This piece bolts a servo motor to its machine, carries the front bearing and closes the frame to IP65; 10,000 are needed a year. Behind the mounting face, the 62 x 16 mm bearing lies from 7 to 23 mm, loaded with 712 N radially and 196 N axially, and a 92 mm seal cover, its back at 4.3 mm, clamps the outer ring with 5 kN through three M4 screws on an 83 mm circle; the winding fills radii 35 to 57 mm from 18.8 mm on, the rotor's 54 mm balance ring turns on the axis from 24 to 27 mm, and the frame starts at 16 mm, 130 mm across its 84 mm wide flats, with a 122 mm bore 5.5 mm deep, M5 threads at (58, 35.5) mm and its quarter turns, and a 3 mm dowel at (58.5, 28) mm. The machine offers a 110 mm register for a 3 mm high pilot and four M8 screws with 16 mm washers on a 145 mm circle, for a 130 mm square flange.

The shape is hollow, ribbed and needed in thousands, so it is die-cast in A380, then turned where it locates something.

- **Bearing:** the seat is 0.02 mm under the ring. A 2 mm lip behind it takes the clamp: 5000 N / (π × 62 × 2 mm) = 13 MPa in shear.
- **Winding:** the back is hollowed to a floor about 4 mm thick. Six ribs stiffen it and end 15 mm behind the mounting face, 3.8 mm short of the winding.
- **Frame:** a spigot 0.05 mm under the 122 mm bore carries an O-ring groove, whose floor lies 1.15 mm inside the bore for 1.5 mm cord.
- **Frame screws:** they enter from the front in notches 8 mm deep, so their 5 mm heads stay below the mounting face.
- **Ears:** they are 11 mm thick at the rim and sunk to 7.5 mm round the holes, with 16.5 mm spot faces for the washers.

The part in build123d (millimetres):

```python
"""Front flange."""

import math
from functools import cache
from build123d import *

STOCK = 0.5  # on die-cast faces that are machined
DRAFT = 1.5
CORE_DRAFT = 3
LEAD = 0.5  # lead-in chamfer
EDGE_BREAK = 0.3  # on cut edges that a hand meets
PLAY = 0.05  # a spigot is so much under its register
PITCH = {3: 0.5, 4: 0.7, 5: 0.8, 8: 1.25}
CLEAR = {3: 3.4, 4: 4.5, 5: 5.5}
GLAND_W = 2
GLAND_DEEP = 1.15
GLAND_OFF = 1.5
SPIGOT_L = 5
SIDE, FLAT_W, FLUTE_R, EDGE_R = 130, 84, 12, 1
HALF = SIDE / 2
CORNER_D, EAR_T, EAR_DRAFT, FLANGE_T = 165, 11, 1, 16
PILOT_D, PILOT_H = 110, 3  # IEC 60072 style register, h7
MOUNT_PCD, MOUNT_HOLE = 145, 9
TIE = (58, 35.5)  # first of four tie screws, in a pinwheel
NOTCH_W, NOTCH_DEEP = 12.4, 8  # as cast, at its mouth
FRONT_DOWEL = (58.5, 28)
DOWEL_D = 3
EAR_SEAT, EAR_RIM, SPOT_FACE_D = 7.5, 2, 16.5  # the ears' backs are sunk inside a rim, and spot-faced for ISO 7089 M8 washers
CORED = [((-57.5, 33), 9, 4), *[((side * x, y), d, floor) for x, y, d, floor in ((60.2, 22, 4.5, 4), (50.5, 39.2, 4, 6)) for side in (1, -1)]]
RECESS_D, RECESS_AT = 93, 4.5
FRONT_REGISTER = 122
WALL, HOLLOW_R, RIB_T, RIB_AT, RIBS = 4, 58, 2.5, 15, 6  # inside of the flange
BOSS_D, BOSS_AT = 9, 16.2
LIP_D, LIP_T = 56, 2  # behind the front bearing
CAP_PCD = 83
CAP_SCREWS = (90, 210, 330)
CAP_LEAD = 0.3
CAP_NIP = 0.2  # the cover stands so far off the flange, and its screws (1.5 N m) clamp the bearing's outer ring with 5 kN
FRONT_BEARING, FRONT_BEARING_AT = (30, 62, 16), 7  # 6206
FRONT_GRIP = 0.02
COLLAR_AT = FRONT_BEARING_AT + FRONT_BEARING[2]
LOW = (Align.CENTER, Align.CENTER, Align.MIN)
POINT = math.tan(math.radians(31))  # a twist drill's cone, per radius


def lean(height, angle):
    return height * math.tan(math.radians(angle))


def turned(point, angle):
    x, y, a = point[0], point[1], math.radians(angle)
    return (x * math.cos(a) - y * math.sin(a), x * math.sin(a) + y * math.cos(a), *point[2:])


def circle_of(pcd, angles):
    return [turned((pcd / 2, 0), a) for a in angles]


def square_of(pitch):
    return [turned((pitch / 2, pitch / 2), a) for a in (0, 90, 180, 270)]


def outline(points, plane=Plane.XY):
    """A face through corners (x, y) or (x, y, radius)."""
    with BuildSketch(plane) as face:
        Polygon(*[p[:2] for p in points], align=None)
        for x, y, *radius in points:
            if radius:
                fillet(face.vertices().sort_by_distance((x, y, 0))[0], radius[0])
    return face.sketch


def half_section(points):
    """A half section through corners (r, z), to be revolved about z."""
    return outline(points, Plane.XZ)


def blind_hole(d, deep, drill, drilled):
    """A thread or reamed seat with its drilled hole, from z = 0 toward -z."""
    with BuildPart() as hole:
        revolve(half_section([(0, 0), (d / 2, 0), (d / 2, -deep), (drill / 2, -deep), (drill / 2, -drilled), (0, -drilled - POINT * drill / 2)]),
                Axis.Z)
    return hole.part


def tap_drill(m):
    return round(m - PITCH[m] + 0.01, 1)


def tapped_hole(m, deep, drilled):
    return blind_hole(m, deep, tap_drill(m), drilled)


def facing_front(points, z):
    return [Location((x, y, z), (180, 0, 0)) for x, y in points]


def facing_rear(points, z):
    return [Location((x, y, z)) for x, y in points]


TIES = [turned(TIE, a) for a in (0, 90, 180, 270)]
MOUNTS = circle_of(MOUNT_PCD, (45, 135, 225, 315))
CROSS = [turned(p, a) for a in (0, 90, 180, 270) for p in [(HALF, FLAT_W / 2, EDGE_R), (FLAT_W / 2, FLAT_W / 2, FLUTE_R), (FLAT_W / 2, HALF, EDGE_R)]]


def notch(point, width, z):
    """The outline of a screw's notch, open toward +x."""
    with BuildSketch(Plane.XY.offset(z)) as face:
        with Locations((point[0] + width, point[1])):
            SlotCenterToCenter(2 * width, width)
    return face.sketch


def cast_pocket(sketch, deep, draft=CORE_DRAFT, radius=0.8):
    """What a die's core leaves: drafted walls and a rounded floor. It goes toward +z, or toward -z if deep is negative."""
    with BuildPart() as pocket:
        extrude(sketch, deep, taper=draft)
        fillet(pocket.edges().group_by(Axis.Z)[-1 if deep > 0 else 0], radius)
    return pocket.part


def spigot_cut(d, shoulder, way, out):
    """What the lathe takes from round a spigot: its shoulder, O-ring groove, lead-in and end."""
    r, z = (d - PLAY) / 2, lambda s: shoulder + way * s
    groove = d / 2 - GLAND_DEEP
    return half_section([(out, z(0)), (r, z(0)), (r, z(GLAND_OFF)), (groove, z(GLAND_OFF)), (groove, z(GLAND_OFF + GLAND_W)),
                         (r, z(GLAND_OFF + GLAND_W)), (r, z(SPIGOT_L - LEAD)), (r - LEAD - 1, z(SPIGOT_L + 1)), (out, z(SPIGOT_L + 1))])


def ear_pockets():
    middle = FLAT_W / 2 + FLUTE_R
    with BuildSketch(Plane.XY.offset(EAR_T)) as face:
        with Locations(*square_of(2 * middle)):
            Circle(FLUTE_R - 0.2)
        Rectangle(SIDE - 2 * EAR_RIM, SIDE - 2 * EAR_RIM, mode=Mode.INTERSECT)
        Circle(CORNER_D / 2 - EAR_RIM, mode=Mode.INTERSECT)
        fillet(face.vertices(), 2)
    return cast_pocket(face.sketch, EAR_SEAT + STOCK - EAR_T)


@cache
def flange_casting():
    """Origin: the middle of the mounting face. Parted at the back of the ears."""
    bore, lip_end, spigot_end = FRONT_BEARING[1] / 2, COLLAR_AT + LIP_T, FLANGE_T + SPIGOT_L
    web = RECESS_AT + WALL
    with BuildPart() as casting:
        with BuildSketch(Plane.XY.offset(EAR_T)):
            Rectangle(SIDE, SIDE)
            Circle(CORNER_D / 2, mode=Mode.INTERSECT)
        extrude(amount=-EAR_T - STOCK, taper=EAR_DRAFT)
        extrude(outline(CROSS, Plane.XY.offset(EAR_T)), FLANGE_T - EAR_T + STOCK, taper=DRAFT)
        revolve(half_section([(0, -PILOT_H), (PILOT_D / 2 + STOCK, -PILOT_H), (PILOT_D / 2 + STOCK + 0.1, -STOCK, 0.6), (PILOT_D / 2 + 2, -STOCK),
                              (PILOT_D / 2 + 2, 0), (0, 0)]), Axis.Z)
        revolve(half_section([(0, FLANGE_T), (FRONT_REGISTER / 2 + STOCK, FLANGE_T), (FRONT_REGISTER / 2 + 0.3, spigot_end), (0, spigot_end)]),
                Axis.Z)
        revolve(half_section([(0, FLANGE_T), (bore + 3, FLANGE_T), (bore + 2.8, lip_end), (0, lip_end)]), Axis.Z)
        # the room for the front end winding
        revolve(half_section([(bore + 2.8, lip_end), (bore + 2.8 + lean(lip_end - web, CORE_DRAFT), web, 1.5), (RECESS_D / 2 + WALL - 0.3, web, 1.5),
                              (RECESS_D / 2 + WALL, WALL, 1.5), (HOLLOW_R - lean(spigot_end - WALL, DRAFT), WALL, 1.5),
                              (HOLLOW_R + lean(lip_end - spigot_end, DRAFT), lip_end)]), Axis.Z, mode=Mode.SUBTRACT)
        with BuildSketch(Plane.XY.offset(WALL - 1)):  # ribs
            with PolarLocations((bore + HOLLOW_R) / 2 + 1, RIBS, CAP_SCREWS[0]):
                Rectangle(HOLLOW_R - bore, RIB_T + 1)
        extrude(amount=RIB_AT - WALL + 1, taper=2.5)
        foot = BOSS_D / 2 + lean(BOSS_AT - web, CORE_DRAFT)
        boss = revolve(half_section([(0, web - 1), (foot + 1.5, web - 1), (foot, web + 0.5, 1), (BOSS_D / 2, BOSS_AT, 0.8), (0, BOSS_AT)]), Axis.Z,
                       mode=Mode.PRIVATE)
        with PolarLocations(CAP_PCD / 2, len(CAP_SCREWS), CAP_SCREWS[0]):  # bosses for the cover's screws
            add(boss)
        # the recess for the bearing cover, and the bearing seat
        revolve(half_section([(0, -PILOT_H), (RECESS_D / 2 - 0.3, -PILOT_H), (RECESS_D / 2 - 0.7, RECESS_AT - STOCK, 0.8),
                              (bore - 0.3, RECESS_AT - STOCK), (bore - 0.8, COLLAR_AT - STOCK, 0.6), (LIP_D / 2, COLLAR_AT - STOCK),
                              (LIP_D / 2 + 0.2, lip_end), (0, lip_end)]), Axis.Z, mode=Mode.SUBTRACT)
        tie_notch = cast_pocket(notch(TIE, NOTCH_W, -STOCK), NOTCH_DEEP + STOCK)
        with PolarLocations(0, len(TIES)):
            add(tie_notch, mode=Mode.SUBTRACT)
        add(ear_pockets(), mode=Mode.SUBTRACT)
        for point, d, floor in CORED:
            hole = revolve(half_section([(0, floor), (d / 2 - lean(FLANGE_T - floor, CORE_DRAFT), floor, 0.8), (d / 2, FLANGE_T + STOCK),
                                         (0, FLANGE_T + STOCK)]), Axis.Z, mode=Mode.PRIVATE)
            with Locations(*[turned(point, a) for a in (0, 90, 180, 270)]):
                add(hole, mode=Mode.SUBTRACT)
        with Locations(*facing_rear(MOUNTS, -STOCK)):
            Cone(MOUNT_HOLE / 2 - 0.25, MOUNT_HOLE / 2 - 0.8, EAR_T + STOCK, align=LOW, mode=Mode.SUBTRACT)
    return casting.part


FRONT_SEAT_R = (FRONT_BEARING[1] - FRONT_GRIP) / 2
REBATE_AT = RECESS_AT - CAP_NIP + GLAND_DEEP  # the bearing cover's O-ring lies in a rebate at the seat's mouth
FLANGE_BORES = [(RECESS_D / 2 + LEAD, -PILOT_H), (RECESS_D / 2, LEAD - PILOT_H), (RECESS_D / 2, RECESS_AT), (FRONT_SEAT_R + GLAND_W, RECESS_AT),
                (FRONT_SEAT_R + GLAND_W, REBATE_AT), (FRONT_SEAT_R + CAP_LEAD, REBATE_AT), (FRONT_SEAT_R, REBATE_AT + CAP_LEAD),
                (FRONT_SEAT_R, COLLAR_AT), (LIP_D / 2 - 1, COLLAR_AT)]
CAP_THREAD = 8.6
CAP_DRILL = 9.8
DOWEL_ROOM = 4

with BuildPart() as flange:
    add(flange_casting())
    revolve(half_section([(PILOT_D / 2 - LEAD, -PILOT_H), (PILOT_D / 2, LEAD - PILOT_H), (PILOT_D / 2, 0), (SIDE, 0), (SIDE, -PILOT_H)]), Axis.Z,
            mode=Mode.SUBTRACT)
    revolve(half_section([(0, -PILOT_H), *FLANGE_BORES, (0, FLANGE_BORES[-1][1])]), Axis.Z, mode=Mode.SUBTRACT)
    revolve(spigot_cut(FRONT_REGISTER, FLANGE_T, 1, SIDE), Axis.Z, mode=Mode.SUBTRACT)
    with Locations(*MOUNTS):
        Hole(MOUNT_HOLE / 2)
    mounting_face = flange.faces().filter_by_position(Axis.Z, -0.01, 0.01).sort_by(SortBy.AREA)[-1]
    mouths = mounting_face.inner_wires().sort_by(SortBy.LENGTH)[:len(MOUNTS)]
    chamfer([edge for rim in (mounting_face.outer_wire(), *mouths) for edge in rim.edges()], EDGE_BREAK)
    with Locations(*facing_rear(MOUNTS, EAR_SEAT)):
        Cylinder(SPOT_FACE_D / 2, FLANGE_T, align=LOW, mode=Mode.SUBTRACT)
    with Locations(*TIES):
        Hole(CLEAR[5] / 2)
    with Locations(*facing_front(circle_of(CAP_PCD, CAP_SCREWS), RECESS_AT)):
        add(tapped_hole(4, CAP_THREAD, CAP_DRILL), mode=Mode.SUBTRACT)
    with Locations((*FRONT_DOWEL, FLANGE_T)):
        add(blind_hole(DOWEL_D + 0.1, DOWEL_ROOM - 1, DOWEL_D + 0.1, DOWEL_ROOM), mode=Mode.SUBTRACT)

result = flange.part
```
